In a robot joint, this part takes torque from a strain wave gear to the next link. All z sizes start at the link's face and run into the joint.

- Link: a Ø68 pilot 3 mm high; twelve M5 screws on a 57 mm circle, the first 15° from a Ø4 dowel on that circle.
- Output bearing: the inner ring has a 45 mm bore and spans z = 6 to 21. The link screws pass through it. The outer ring, which starts at Ø78, must not be touched.
- Gear cup: its boss seats at z = 19, Ø40, bore 20, 4 mm thick, with eight M6 × 14 screws on a 30 mm circle. Only the boss may be clamped.
- A rubber lip seal runs on Ø98 between z = 0.5 and 5.5.
- A Ø17 cable tube with a 14 mm bore starts at z = 7 and is pressed in; the end of the tube that goes into this part is turned to Ø17.03.
- Peak torque is 150 N m.
- 600 a year.

The hub is a round piece with a running seal on its rim, so it is turned from 7075-T6, drilled and hard anodised. The hard layer gives the lip a wear-resistant track, and the strong alloy suits the threads under the M6 screws.

Its flange lies between the link and the bearing's inner ring, where the M5 screws clamp it. The web there is 3 mm thick. At the 45 mm body, 150 N m gives 150,000 / (2π × 22.5² × 3) = 16 MPa in shear.

Outside Ø72 the flange steps back 0.5 mm, so it clears the bearing's outer ring. The Ø98 rim is 5 mm wide, chamfers included, for the seal.

The body ends at z = 19, level with the cup's seat, with M6 threads 11.5 mm deep. A Ø20 spigot centres the boss and stops 0.5 mm short of its top. The 17 mm bore ends on a shoulder at z = 7, which stops the cable tube.

The part in FreeCAD (millimetres):

```python
"""Large output hub."""

import math
import FreeCAD as App
import Part
from FreeCAD import Vector

PITCH = {2.5: 0.45, 3: 0.5, 4: 0.7, 5: 0.8, 6: 1.0}
CLEARANCE = {2.5: 2.9, 3: 3.4, 4: 4.5, 5: 5.5, 6: 6.6}
LOOSE = 0.15  # on a pilot that goes over a milled boss
CENTRING = 0.01  # off the diameter of the pilots that centre the reducer
PRESS = 0.01  # on the diameter of a bearing seat
DOWEL_PLAY = 0.04  # on the hole that slips over a dowel
LEAD = 0.5  # lead-in chamfer
SEAM = 0.5  # gap between two links
RELIEF = 0.5  # of the output hub under the outer bearing ring
DOWEL_D = 4


class Size:
    """One size of joint. z runs from the link's face into the joint; the link's dowel lies on +x."""

    def __init__(self, boss_d, boss_h, land_d, seat_d, z_bearing, hub_sink, bearing_bore, bearing_w,
                 out_pcd, out_count, out_screw, cup_boss, cup_pcd, cup_count, cup_screw, tube):
        self.boss_d = boss_d
        self.boss_h = boss_h
        self.land_d = land_d
        self.seat_d = seat_d
        self.z_bearing = z_bearing
        self.bearing_bore = bearing_bore
        self.out_pcd = out_pcd
        self.out_count = out_count
        self.out_screw = out_screw
        self.cup_boss = cup_boss
        self.cup_pcd = cup_pcd
        self.cup_count = cup_count
        self.cup_screw = cup_screw
        self.tube = tube
        self.z_seal = z_bearing - RELIEF
        self.z_tube = z_bearing + 1
        self.z_bulkhead = z_bearing + bearing_w
        self.z_hub = self.z_bulkhead - hub_sink
        self.z_cup = self.z_hub + cup_boss[2]


LARGE = Size(  # J1, J2, J3
    boss_d=68, boss_h=3, land_d=98, seat_d=72, z_bearing=6, hub_sink=2,
    bearing_bore=45, bearing_w=15,
    out_pcd=57, out_count=12, out_screw=(5, 20),
    cup_boss=(40, 20, 4), cup_pcd=30, cup_count=8, cup_screw=(6, 14),
    tube=(17, 14),
)


def polar(radius, angle):
    return radius * math.cos(math.radians(angle)), radius * math.sin(math.radians(angle))


def circle_of(pcd, count, start=0):
    return [polar(pcd / 2, start + 360 * i / count) for i in range(count)]


def half_section(corners):
    """Half the section of a round piece, from corners (diameter, z, break)."""
    points = [Vector(d / 2, 0, z) for d, z, *_ in corners]
    path = []
    for i, at in enumerate(points):
        size = corners[i][2] if len(corners[i]) > 2 else 0
        if not size:
            path.append(at)
            continue
        before, after = points[i - 1], points[(i + 1) % len(points)]
        path.append(at + (before - at).normalize() * size)
        path.append(at + (after - at).normalize() * size)
    return Part.Face(Part.makePolygon(path + path[:1]))


def turned(corners):
    return half_section(corners).revolve(Vector(0, 0, 0), Vector(0, 0, 1), 360)


def drilling(d, depth):
    """A blind hole with the drill's point, from z = 0 down."""
    return turned([(0, 0), (d, 0), (d, -depth), (0, -depth - d / 2 / math.tan(math.radians(70)))])


def tapped_hole(d, depth, runout=3):
    """The room of a blind thread, from z = 0 down: the drill goes runout pitches further."""
    drill = drilling(round(d - PITCH[d], 1), depth + runout * PITCH[d])
    thread = Part.makeCylinder(d / 2, depth, Vector(0, 0, -depth))
    return drill.fuse(thread).removeSplitter()


def output_holes(j):
    return circle_of(j.out_pcd, j.out_count, 180 / j.out_count)


def dowel_place(j):
    return j.out_pcd / 2, 0


def cup_holes(j):
    return circle_of(j.cup_pcd, j.cup_count)


def cup_thread_depth(j):
    return j.cup_screw[1] - j.cup_boss[2] + 1.5 * PITCH[j.cup_screw[0]]


def hub_corners(j):
    """Its flange lies between the link and the inner ring, and is the track of the seam seal; its end takes the boss of the flexspline alone."""
    body, spigot, top = j.bearing_bore + PRESS, j.cup_boss[1] - CENTRING, j.z_cup - 0.5
    return [(j.tube[1], j.boss_h, 0.3), (j.boss_d + LOOSE, j.boss_h), (j.boss_d + LOOSE, SEAM, 0.3), (j.land_d, SEAM, 0.3), (j.land_d, j.z_seal, LEAD), (j.seat_d, j.z_seal), (j.seat_d, j.z_bearing),
            (body, j.z_bearing), (body, j.z_hub, LEAD), (spigot, j.z_hub), (spigot, top, 0.3), (j.tube[0], top, 0.3), (j.tube[0], j.z_tube), (j.tube[1], j.z_tube)]


j = LARGE

part = turned(hub_corners(j))
holes = [Part.makeCylinder(CLEARANCE[j.out_screw[0]] / 2, j.z_bearing - j.boss_h, Vector(x, y, j.boss_h))
         for x, y in output_holes(j)]
holes.append(Part.makeCylinder((DOWEL_D + DOWEL_PLAY) / 2, j.z_bearing - j.boss_h, Vector(*dowel_place(j), j.boss_h)))
cup_hole = tapped_hole(j.cup_screw[0], cup_thread_depth(j), 2)
holes += [cup_hole.translated(Vector(x, y, j.z_hub)) for x, y in cup_holes(j)]

result = part.cut(holes)
Part.show(result)
```
